Needed 10,000 times a year: the upper shell of a drone's removable battery, which must meet UL 94 V-0 and be lifted out by hand, with up to 10 N if the aircraft hangs from it. Measured from the middle of the pack's underside, with y aft, it closes onto a lid whose flat edge, 40 × 84 mm, lies at 1 mm height and bears a weld ridge, 0.3 mm high and 0.6 mm wide, under the middle of the shell's rim, and whose raised middle, 37.8 × 81.8 mm, goes up inside it; three pouch cells, 75 × 36 mm, end at y 35.5, stack up to 36.7 mm and need 2 mm to swell, with a protection board behind them to y 38, and two 2.8 mm leads leave upward through a rubber grommet with a 10 × 5 mm neck, 1.1 mm high, between flanges of 11.4 × 6.4 × 1 mm, at x 8, y 36. The bay allows 40.6 × 84.4 mm, and a height of 44 mm at the front and 60 mm in the middle.

The bay and the cells leave about 2 mm a side, so the walls must be thin, flame-retardant and tough. I take injection-moulded PC-ABS V0 at 1 mm; the V-0 rating has to be confirmed at that thickness.

- **Shell.** It is 40 × 84 mm at the rim, open below, and its top is at 40 mm. The roof's inside is at 39 mm, so the cells have 2.3 mm to swell. Only under the grommet is there less: none where the leads come down (see Leads), and under its lower flange, over the last 2.7 mm of the top cell, 39 - 1 - 36.7 = 1.3 mm. The flange may stay that low, as a pouch bulges in its middle and hardly at its sealed end: a 2 mm arch over 75 mm rises 4 × 2 × 2.7 × 72.3 / 75² = 0.3 mm there. Inside and outside share a 0.6° draft, which keeps the wall even and still leaves about 0.6 mm beside the cells at the top.
- **Rim.** It is flat and 1 mm wide all round, for an ultrasonic weld to the lid.
- **Handle.** A fin 22 mm wide, 9 mm high and 1.2 mm thick stands across the middle of the roof. A 10 N pull gives 10 / (22 × 1.2) = 0.4 MPa at its root. The 1 mm roof is the weaker, as it bends: even with all 10 N on one point in the middle, a plate 37.2 mm wide that merely rests on its edges sees 3 × 10 / (2π × 1²) × (1.35 × ln(2 × 37.2 / (π × 0.6)) + 0.97) = 28 MPa, about half the yield stress of PC-ABS.
- **Leads.** A hole that narrows from 10.03 × 5.03 mm inside to 9.96 × 4.96 mm outside fits snugly round the grommet's neck, and the flanges hold it on the 1 mm roof with 0.1 mm play. But at y 36 the leads reach forward to 36 - 1.4 = 34.6 mm, and so press on the last 0.9 mm of the top cell, which a pouch must not bear. The hole and its grommet must move 1 mm aft, to y 37: the leads then pass behind the cells, at 35.6 mm, and the lower flange ends at 37 + 3.2 = 40.2 mm, still inside the wall at 40.6 mm.

The part in build123d (millimetres):

```python
"""Battery case. Open below, with a handle on top."""

import math
from build123d import *

DRAFT = 1
BATTERY_L = 84
BATTERY_W = 40
BATTERY_H = 40
CASE_WALL = 1
HANDLE_W, HANDLE_H, HANDLE_T = 22, 9, 1.2
NOTCH_W, NOTCH_L, NOTCH_Y = 10, 5, 36  # for the grommet of the battery's leads
XT_X = 8


def tan(degrees):
    return math.tan(math.radians(degrees))


def prism(points, z0, z1, taper=DRAFT, corner=0):
    """A drafted prism with that outline at z0, which narrows toward z1."""
    with BuildSketch(Plane.XY.offset(z0)) as outline:
        Polygon(*points, align=None)
        if corner:
            fillet(outline.vertices(), corner)
    return tapered(outline.sketch, z1 - z0, taper)[0]


def tapered(sketch, rise, taper=DRAFT):
    """A drafted prism on each face of a level sketch."""
    faces = [f if f.normal_at().Z * rise > 0 else -f for f in sketch.faces()]
    return [Solid.extrude_taper(f, (0, 0, rise), taper) if taper else Solid.extrude(f, (0, 0, rise)) for f in faces]


def oblong(x, y, width, length):
    return [(x - width / 2, y - length / 2), (x + width / 2, y - length / 2), (x + width / 2, y + length / 2), (x - width / 2, y + length / 2)]


def fin(profile, at, thickness, across="x"):
    """An upright plate with that profile (y, z), or (x, z) if it is thin across y, which gets thinner away from its first point."""
    def side(way):
        spots = [(at + way * (thickness / 2 - abs(z - profile[0][1]) * tan(0.6)), u, z) for u, z in profile]
        return Wire.make_polygon(spots if across == "x" else [(u, v, z) for v, u, z in spots])
    return Solid.make_loft([side(1), side(-1)], ruled=True)


def case_plan(wall=0):
    """The battery case's outline at its rim, which stands on the lid."""
    return oblong(0, 0, BATTERY_W - 2 * wall, BATTERY_L - 2 * wall)


def lead_notch():
    """The leads leave through the case's top."""
    return prism(oblong(XT_X, NOTCH_Y, NOTCH_W + 0.1, NOTCH_L + 0.1), BATTERY_H - CASE_WALL - 1, BATTERY_H, 2)


def case_room():
    with BuildPart() as room:
        add(prism(case_plan(CASE_WALL), CASE_WALL, BATTERY_H - CASE_WALL, 0.6, 1))
        fillet(room.edges().group_by(Axis.Z)[-1], CASE_WALL / 2)
    return room.part


with BuildPart() as case:
    add(prism(case_plan(), CASE_WALL, BATTERY_H, 0.6, 2))
    fillet(case.edges().group_by(Axis.Z)[-1], 1.3 * CASE_WALL)
    add([case_room(), lead_notch()], mode=Mode.SUBTRACT)
    half, top = HANDLE_W / 2, BATTERY_H + HANDLE_H
    add(fin([(half, BATTERY_H), (half - 1, top - 2), (half - 3, top), (3 - half, top), (1 - half, top - 2), (-half, BATTERY_H)], 0, HANDLE_T, "y"))

result = case.part
```
